Inside a robot's tilting head, this bracket ties the display's carrier plate to one of the two tilt bearings and holds the angle sensor's board. It sits high on a narrow robot, so weight counts. 2,000 a year.

Datum: the tilt axis at the middle of the head; x outward to this side, y up the screen, z toward the screen.
- Bearing F6800: outside 19, flange 21 x 1. The flange lies at x = 34 to 35, with the outer ring beyond it to 39.
- A neck cover ends at x = 31.6.
- Carrier plate: back face at z = 26.5, with M4 nuts at x = 18, y = 38 and 64.
- Sensor board: inner face at x = 43, on 5 mm spacers, with M3 screws at y = 25, z = ±9.
- Loads at the bearing: 50 N across the axis, 20 N along it.

Bearing and carrier lie in planes at right angles, so one sheet with one bend joins them. 5052-H32 aluminium, 3 mm thick, folds without cracking at a radius of one thickness and weighs a third of steel. The blank is laser cut; the bearing seat is reamed after bending, so the bend can't distort it.

The upright web starts at x = 35, where the bearing's flange rests on it. The seat is 18.99 mm, a light press on the 19 mm ring, with 6.5 mm of metal below it. The M3 threads for the sensor board are cut in the web, so board and bearing share one piece and the sensor stays on the axis.

The 44 mm foot turns inward onto the carrier, with two 4.5 mm holes.

50 N across the axis puts 50 x 64 / 26 = 123 N on one foot screw, 14 mm from the bend: about 52 MPa in half the foot, far below yield.

CAD program (CadQuery, mm):

```python
"""Sensor bracket, drawn from the brief's datum, but with outward along -x."""

import math
import cadquery as cq

SHEET = 3  # thickness; the inside bend radius is the same
CLEAR = {2: 2.4, 3: 3.4, 4: 4.5, 5: 5.5, 8: 8.5}  # clearance holes by thread
PLATE_Z, PLATE_T = 28, 1.5  # display carrier
PLATE_BACK = PLATE_Z - PLATE_T
BRACKET_X = 35
BRACKET_SCREWS = [(18, 38), (18, 64)]
MOTOR_SCREWS = [(25, 9), (25, -9)]
TILT_SEAT = 19
TILT_BORE = TILT_SEAT - 0.01  # a light press; the bearing's flange locates it


def flange(x, y0, y1, top, high, t=SHEET, tip=3):
    """A square bend and its leg, towards +x. x: the web's inner face; top: the leg's outer face."""
    bend = top - 2 * t
    cx = x + t  # the bend's axis is at (cx, bend)
    c = math.sqrt(0.5)
    return (
        cq.Workplane("XZ", origin=(0, (y0 + y1) / 2, 0))
        .moveTo(cx, top - t)
        .lineTo(x + high, top - t)
        .lineTo(x + high, top)
        .lineTo(cx, top)
        .threePointArc((cx - 2 * t * c, bend + 2 * t * c), (x - t, bend))
        .lineTo(x, bend)
        .threePointArc((cx - t * c, bend + t * c), (cx, top - t))
        .close()
        .extrude((y1 - y0) / 2, both=True)
        .edges("|Z and >X")
        .fillet(tip)
    )


side = -1
motor_hole = 3

bend, y0, y1 = PLATE_BACK - 2 * SHEET, 29, 73
outline = (
    cq.Sketch()
    .polygon([(-16, -16), (40, -16), (y1, 6), (y1, bend), (y0, bend), (14, 17), (-16, 17), (-16, -16)])
    .vertices("not >Y")
    .fillet(12)
)
web = (
    cq.Workplane("YZ", origin=(side * BRACKET_X, 0, 0))
    .placeSketch(outline)
    .extrude(side * SHEET)
    .pushPoints([(0, 0)])
    .hole(TILT_BORE, SHEET)
    .pushPoints(MOTOR_SCREWS)
    .hole(motor_hole, SHEET)
)
bracket = (
    web.union(flange(side * BRACKET_X, y0, y1, PLATE_BACK, 25))
    .copyWorkplane(cq.Workplane("XY", origin=(0, 0, PLATE_BACK)))
    .pushPoints([(side * x, y) for x, y in BRACKET_SCREWS])
    .hole(CLEAR[4], SHEET)
)

result = bracket
```
